A floor robot looks for walls and for its dock by infrared through a slot in its sliding bumper, and this window closes the slot from behind while hiding the sensors. The bumper's wall has an inner radius of 158 mm at its foot and leans inward by 1° going up; on that inner face the slot is 70 mm long and 10.5 mm high with round ends, its middle 27.5 mm above the foot. Behind it a fixed sensor hood, 22.4 mm wide, ends 151.5 mm from the robot's axis, and the bumper moves 3.5 mm toward it at each bump, in dry rooms, for 50,000 robots a year.

The window has to pass infrared, look dark and survive knocks, which points to tinted polycarbonate, injection moulded.

It follows the bumper's inner cone, 1° of lean included, so it lies flat against the wall all round and can be glued there. Seen from the front it is 76 × 16.5 mm. That leaves about 3 mm of overlap on every side of the slot for the glue, which has to hold when something pokes the window from outside.

The thickness is set by the bumper's travel. With the bumper fully in, a 1.4 mm pane still clears the corners of the hood by about 0.8 mm. Both faces are plain and parallel, so they hardly bend the beams. The corners have a 3 mm radius.

The model, in OpenSCAD:

```openscad
// Front window.

$fn = 96;

WALL = 2.0;
DRAFT = 1.0;
BODY_R = 160;
DISC_R = 144;
BUMPER_TOP = 71.5;
BUMPER_FOOT = 21.5;
WINDOW_Z = 49;
WINDOW_H = 13.5;
FRONT_WINDOW = 74;
PANE = 1.4;

// A rectangle about x, y, with rounded corners.
module patch(x, y, size, r) {
    translate([x, y])
        offset(r)
            square([size[0] - 2 * r, size[1] - 2 * r], center = true);
}

// A ring that leans as the bumper's wall does, with outer radius r at its foot.
module bumper_ring(r, thickness) {
    lean = (BUMPER_TOP - BUMPER_FOOT) * tan(DRAFT);
    rotate_extrude($fn = 720)
        polygon([
            [r - thickness, BUMPER_FOOT],
            [r, BUMPER_FOOT],
            [r - lean, BUMPER_TOP],
            [r - thickness - lean, BUMPER_TOP]
        ]);
}

length = FRONT_WINDOW;

intersection() {
    bumper_ring(BODY_R - WALL, PANE);
    translate([DISC_R, 0, 0])
        rotate([90, 0, 90])
            linear_extrude(20)
                patch(0, WINDOW_Z, [length + 2, WINDOW_H + 3], 3);
}
```
